- Cushions the back of a phone in a clamp on a hand controller, and stops it from sliding.
- The clamp's plate is flat, 116 x 60 mm, with 3 mm corners. Datum: the middle of its face.
- Two ledges about 18 mm wide, 37 mm to either side of the middle, rise from one long edge of the plate and carry the phone's lower edge. Their rounded roots reach 1.5 mm in from the plate's edge.
- Phones 118 to 198 mm long lie across it, held at their edges by jaws. The jaws leave at most 2 mm between plate and phone for this piece.
- Load: the phone's weight and the shaking of a boat; nothing pulls on the pad itself.
- Used outdoors in sun and salt spray, often with a wet phone.
- One per controller: 3,000 a year.

A wet phone slides on a smooth sheet because water stays trapped under it. The pad therefore has a field of small studs, with grooves between them for the water to leave by.

It is EPDM, which stands sun and salt, pressed in a simple mould. The sheet is 111 x 56 mm, so its edges lie 2 to 2.5 mm inside the plate's, 0.5 mm clear of the ledges' roots, and none hangs over to be peeled off. The base is 1 mm thick and the studs stand 0.5 mm above it, 1.5 mm in all.

The studs are 2 mm square on top at a pitch of 3.5 mm, in 31 columns and 15 rows. Their flanks slope by 20°, so the rubber comes out of the mould without tearing, and the studs don't fold over. The flat back is glued to the plate.

CAD program (CadQuery, mm):

```python
"""Holder pad."""

import math
import cadquery as cq

HOLDER = (116, 60, 9)
STUD_W, STUD_PITCH, STUDS = 2, 3.5, (31, 15)


def tan(a):
    return math.tan(math.radians(a))


stud_root = STUD_W + 2 * 0.5 * tan(20)

mat = (
    cq.Workplane("XY")
    .box(HOLDER[0] - 5, HOLDER[1] - 4, 1, centered=(True, True, False))
    .edges("|Z")
    .fillet(2)
)

# drafted studs, STUD_W square at the tip
studs = (
    cq.Workplane("XY", origin=(0, 0, 1))
    .rarray(STUD_PITCH, STUD_PITCH, *STUDS)
    .rect(stud_root, stud_root)
    .extrude(0.5, taper=20)
)

result = mat.union(studs)
```
